Two rocker switches, one for all power and one that stops only the motors, need a front on a small box worn on the chest. The wearer finds them by touch.

- Box: 58 × 90 mm outside, corners rounded 4.5 mm. Its screw holes, for 2.9 mm thread-forming screws, are at x = ±24.5 and y = ±40.5 from the middle.
- Posts in the box's corners fill 9 × 9 mm, counted from its outside.
- Switches: each needs a cut-out of 19.2 × 13 mm in a 3 mm panel, where it snaps in. Its rim is 21 × 15 mm.
- One finger must not press both by mistake.
- Quantity: one.

The switches' catches ask for a 3 mm panel, and everything else about it is flat. Acrylic sheet of that thickness, cut by laser, gives clean square openings for the catches and needs no tooling for a single piece.

The outline follows the box, so no edge stands out to catch on clothing. Four 3.4 mm holes clear the screws.

The cut-outs lie on the centre line, 12 mm above and below the middle, with their long sides across the panel. That leaves 9 mm between the two rims, enough for a finger to tell them apart, and 11 mm of sheet between the openings. The switches also stay well clear of the corner posts.

The model, in FreeCAD:

```python
"""Switch panel."""

import FreeCAD as App
import Part
from FreeCAD import Vector

LID = 3
POST_IN = 4.5
CLEAR_D = 3.4
BOX, ROCKER_Y, ROCKER_HOLE = (58, 90, 42), (-12, 12), (19.2, 13)


def corners(width, length):
    return [(x * width / 2, y * length / 2) for x in (-1, 1) for y in (-1, 1)]


def posts(width, length):
    return corners(width - 2 * POST_IN, length - 2 * POST_IN)


def lid(width, length):
    plate = Part.makeBox(width, length, LID, Vector(-width / 2, -length / 2, 0))
    uprights = [
        e for e in plate.Edges
        if abs(e.Vertexes[0].Z - e.Vertexes[-1].Z) > LID / 2
    ]
    plate = plate.makeFillet(POST_IN, uprights)
    holes = [
        Part.makeCylinder(CLEAR_D / 2, LID + 2, Vector(x, y, -1))
        for x, y in posts(width, length)
    ]
    return plate.cut(holes)


panel = lid(*BOX[:2])
rocker_x, rocker_y = ROCKER_HOLE
for y in ROCKER_Y:  # cut-outs for KCD1 rockers
    corner = Vector(-rocker_x / 2, y - rocker_y / 2, -1)
    panel = panel.cut(Part.makeBox(rocker_x, rocker_y, LID + 2, corner))

result = panel
Part.show(result)
```
